Front armour for the left thigh of a robot figure on a ride-on toy. It must hold itself and a matching rear piece to the steel leg, and shrug off bumps from furniture.

Take the crossing of leg axis and hip-tube axis as datum. The pieces meet on the upright plane through both.
- The leg is 25 mm square. Its front face, 12.5 mm ahead of the plane, has 3.1 mm pilots at 27 mm below and 26 mm above datum, for 3.9 × 13 mm tapping screws.
- A 20 mm hip tube leaves inboard, with a 6 mm cable above it, 15 mm over the tube's axis.
- The shin's neck, 66 mm wide and reaching 23 mm ahead of the plane, comes up inside to 42 mm below datum.
- The rear piece brings screws of the same size at 45 outboard/70 up, 51 outboard/29 down and 53 inboard/31 down. A collar of 8 mm bore round each reaches 2 mm past the plane.

We build 10,000 a year.

This piece goes on first and carries the other, so it has two sets of screw posts. Two tubes reach back from the front face to the leg, where their 2.5 mm floors bear on the steel. The screws then pull plastic against metal, with their heads sunk out of sight.

Three 7.8 mm bosses end on the parting plane and take the rear piece's screws in 3.1 mm cores. They fit its collars with 0.2 mm of play, which lines up the seam.

ABS, 2.5 mm thick, takes bumps and shows clean facets. All posts and both openings lie along the forward direction, so a two-part mould is enough. The lower opening reaches 25 mm ahead of the plane, 2 mm clear of the shin's neck, and the inboard one passes hip tube and cable.

A raised plate stands on the front, 55 mm ahead of the parting plane at most.

The part in build123d (millimetres):

```python
"""Thigh front left, drawn as the right one and mirrored in the last line.
x to the toy's right, y forward, z up; the origin lies on the floor under the toy's rear axle.
The brief's datum is at (135, 445, 532) as drawn and at (-135, 445, 532) in the result; the parting plane is y = 445."""

import math
from functools import cache, partial
from itertools import combinations
from build123d import *

FRONT = (0, 1, 0)
WALL = 2.5
DRAFT = 1.5
BOSS_D, PILOT_D, PILOT_DEEPEST, CLEAR_D = 7.8, 3.1, 33, 4.4  # for 3.9 tapping screws
SMALL_BOSS_D, SMALL_PILOT_D = 5.8, 2.3  # for 2.9 tapping screws
WELL_D, POST_WALL, POST_DRAFT, SEAT = 8.6, 1.7, 0.6, 2.5
NEST, NEST_PLAY = 2, 0.2  # a collar on each screw tube centres the boss of the other shell
LONG = 150  # longer than any post or rib; the wall that it meets ends it
TUBE = 25
HALF = TUBE / 2
ROUND_D = 20
LEG_Y = 445
LEG_X = 135
HIP_Z = 532
LED_D = 5
THIGH_JOINTS = [(180, LEG_Y, 602), (186, LEG_Y, 503), (82, LEG_Y, 501)]
SHIN_FIXES, THIGH_FIXES = ([(LEG_X, LEG_Y + HALF, z) for z in heights] for heights in ((250, 370), (505, 558)))


def at_y(y, outline):
    return [(x, y, z) for x, z in outline]


def rect(a0, a1, b0, b1, cut=0):
    """The corners of a rectangle; cut chamfers them."""
    if not cut:
        return [(a0, b0), (a1, b0), (a1, b1), (a0, b1)]
    return [(a0 + cut, b0), (a1 - cut, b0), (a1, b0 + cut), (a1, b1 - cut), (a1 - cut, b1), (a0 + cut, b1), (a0, b1 - cut), (a0, b0 + cut)]


def flipped(corners, middle=0):
    return [(2 * middle - c[0], *c[1:]) for c in corners]


def both(corners, middle=0):
    """One body, the same on both sides of x = middle."""
    return corners + flipped(corners, middle)


def dot(a, b):
    return a[0] * b[0] + a[1] * b[1] + a[2] * b[2]


def cross(a, b):
    return (a[1] * b[2] - a[2] * b[1], a[2] * b[0] - a[0] * b[2], a[0] * b[1] - a[1] * b[0])


def step(p, way, length):
    return tuple(a + length * b for a, b in zip(p, way))


def unit(v):
    return step((0, 0, 0), v, 1 / math.hypot(*v))


def against(way):
    return tuple(-a for a in way)


@cache
def facets(corners, pull, draft):
    """The planes (normal, distance) of a convex body that shows these corners toward pull. Its sides lean by draft at least."""
    points = sorted(set(corners))
    spans = [(a, step(b, a, -1), step(c, a, -1)) for a, b, c in combinations(points, 3)]
    spans += [(a, step(b, a, -1), pull) for a, b in combinations(points, 2)]
    lean, planes = math.sin(math.radians(draft)), []
    for a, u, v in spans:
        if math.hypot(*(n := cross(u, v))) < 1e-6:
            continue
        for normal in (unit(n), against(unit(n))):
            rise, far = dot(normal, pull), dot(normal, a)
            if rise < -1e-9 or any(dot(normal, p) > far + 1e-6 for p in points):
                continue
            if rise < lean:
                normal = step(step((0, 0, 0), unit(step(normal, pull, -rise)), math.sqrt(1 - lean * lean)), pull, lean)
                far = max(dot(normal, p) for p in points)
            if all(dot(normal, other) < 1 - 1e-6 for other, _ in planes):
                planes.append((normal, far))
    return planes


def block(corners, pull, foot, inset=0.0, draft=DRAFT):
    """A faceted, drafted solid from these corners back to the plane at foot, on the axis of pull. inset moves every facet inward."""
    planes = [(n, far - inset) for n, far in facets(tuple(corners), pull, draft)] + [(against(pull), -foot * sum(pull))]
    faces = []
    for normal, far in planes:
        u = unit(cross(normal, (0, 0, 1) if abs(normal[2]) < 0.9 else (1, 0, 0)))
        ring = [step(step(step((0, 0, 0), normal, far), u, 5000 * a), cross(normal, u), 5000 * b) for a, b in rect(-1, 1, -1, 1)]
        for other, limit in planes:
            if other is normal:
                continue
            out, kept = [dot(other, p) - limit for p in ring], []
            for p, q, a, b in zip(ring, ring[1:] + ring[:1], out, out[1:] + out[:1]):
                kept += [p] * (a <= 0) + ([step(p, step(q, p, -1), a / (a - b))] if a * b < 0 else [])
            ring = kept
        ring = [p for p, q in zip(ring, ring[1:] + ring[:1]) if math.dist(p, q) > 1e-6]
        if len(ring) > 2:
            faces.append(Face(Wire.make_polygon(ring)))
    return Solid(Shell(faces))


def pocket(corners, pull, grown=0.0, draft=DRAFT, reach=300):
    """What a recess with these corners on its floor takes away, out toward pull."""
    floor = min(dot(c, pull) for c in corners)
    return block(corners, against(pull), (floor + reach) * sum(pull), -grown, draft)


def cone(start, way, length, d, draft=0.0):
    """A round pin from start along way; it widens from d by draft."""
    if not draft:
        return Solid.make_cylinder(d / 2, length, Plane(start, z_dir=way))
    return Solid.make_cone(d / 2, d / 2 + length * math.tan(math.radians(draft)), length, Plane(start, z_dir=way))


def armour(pull, rim, lumps, pockets=(), wall=0.0):
    """The outer body of faceted lumps less their recesses; with wall, the room inside it."""
    with BuildPart() as body:
        add([block(corners, pull, rim - sum(pull) * bool(wall), wall) for corners in lumps])
        if pockets:
            add([pocket(corners, pull, wall) for corners in pockets], mode=Mode.SUBTRACT)
    return body.part


def room_above(room, p, pull):
    return max(dot(step(tuple(hit), p, -1), pull) for hit, _ in room.find_intersection_points(Axis(p, pull)))


def pilot(mouth, way, depth, d=PILOT_D):
    """The cored hole in which a tapping screw cuts its thread."""
    return cone(step(mouth, way, -0.2), way, depth + 0.2, d, -POST_DRAFT)


def sunk_hole(p, way, depth, seat=SEAT):
    """Clearance through a post's floor at p, and room for head and driver behind it."""
    return [cone(step(p, way, seat), way, depth, WELL_D, POST_DRAFT), cone(step(p, way, -1), way, seat + 2, CLEAR_D)]


def nest(p, pull):
    """The collar that stands out from a screw tube's floor at p, and the tapered seat in it for the other shell's boss."""
    return cone(step(p, pull, -NEST), pull, NEST + 1, WELL_D + 2 * POST_WALL - 0.4, DRAFT), cone(p, against(pull), NEST + 1, BOSS_D + NEST_PLAY, 6)


def hollowed(form, pull, rim, wall=WALL, bosses=(), small_bosses=(), wells=(), nests=(), lamps=(), ribs=(), well_floor=SEAT):
    """The shell form(0) less form(wall), open at rim, with its ribs and screw posts.
    bosses: where a screw enters a post from inside. wells: where the floor of a sunk screw tube bears on its neighbour.
    nests: wells with a collar. lamps: where an LED seats in the neck of a flared cup."""
    outer, room = form(0), form(wall)
    posts, holes, level = [], [], rim * sum(pull)
    for points, d, core in ((bosses, BOSS_D, PILOT_D), (small_bosses, SMALL_BOSS_D, SMALL_PILOT_D)):
        for p in points:
            depth = room_above(room, p, pull)
            posts.append((p, LONG, d))
            holes.append(pilot(p, pull, min(depth, PILOT_DEEPEST), core))
    for p in (*wells, *nests):
        posts.append((p, LONG, WELL_D + 2 * POST_WALL))
        holes += sunk_hole(p, pull, LONG, well_floor)
    collars = [nest(p, pull) for p in nests]
    holes += [seat for _, seat in collars]
    for p in lamps:
        ribs = [*ribs, cone(p, pull, 20, LED_D + 3.4, 15)]
        holes += [cone(step(p, pull, -1), pull, 5, LED_D + 0.1), cone(step(p, pull, 3), pull, 17, LED_D + 0.1, 20)]
    with BuildPart() as space:
        add(room)
        if posts or ribs:
            add([*(cone(p, pull, length, d, POST_DRAFT) for p, length, d in posts), *ribs], mode=Mode.SUBTRACT)
    with BuildPart() as shell:
        add(outer)
        add(space.part, mode=Mode.SUBTRACT)
        if proud := [cone(p, pull, level - dot(p, pull), d, POST_DRAFT) for p, _, d in posts if dot(p, pull) < level] + [collar for collar, _ in collars]:
            add(proud)
        if holes:
            add(holes, mode=Mode.SUBTRACT)
    return shell.part


def faceted(pull, rim, lumps, pockets=(), **features):
    return hollowed(partial(armour, pull, rim, lumps, pockets), pull, rim, **features)


def on_leg(*layers):
    """A lump that is the same on both sides of the right leg's tube, from layers of (y, outline)."""
    return both([corner for y, outline in layers for corner in at_y(y, outline)], LEG_X)


THIGH_RIM = (LEG_Y, [(88, 468), (66, 494), (66, 580), (82, 624)])
FLANK_PLATE = at_y(LEG_Y, rect(178, 207.5, 514, 564))


def hip_way(pull):
    """The hip tube and the loom above it pass from thigh to pelvis"""
    return at_y(LEG_Y + sum(pull) * (ROUND_D / 2 + 1), rect(52, 74, HIP_Z - ROUND_D / 2 - 1, HIP_Z + 21))


def thigh_openings(pull, knee):
    """The knee's neck enters from below, the hip tube from the inner side."""
    return [pocket(at_y(LEG_Y + knee, rect(100, 170, 440, 493)), against(pull)), pocket(hip_way(pull), against(pull))]


@cache
def make_thigh_front_right():
    thigh = on_leg((492, [(98, 502), (98, 586)]), (472, [(94, 474), (71, 498), (71, 578), (88, 616)]), THIGH_RIM)
    plate = on_leg((500, [(118, 516), (112, 574)]), (491, [(110, 506), (103, 582)]))
    with BuildPart() as shell:
        add(faceted(FRONT, LEG_Y, [thigh, plate, at_y(466, rect(180, 207, 520, 558)) + FLANK_PLATE], bosses=THIGH_JOINTS, wells=THIGH_FIXES))
        add(thigh_openings(FRONT, 25), mode=Mode.SUBTRACT)
    return shell.part


piece = make_thigh_front_right()

result = mirror(piece, Plane.YZ)
```
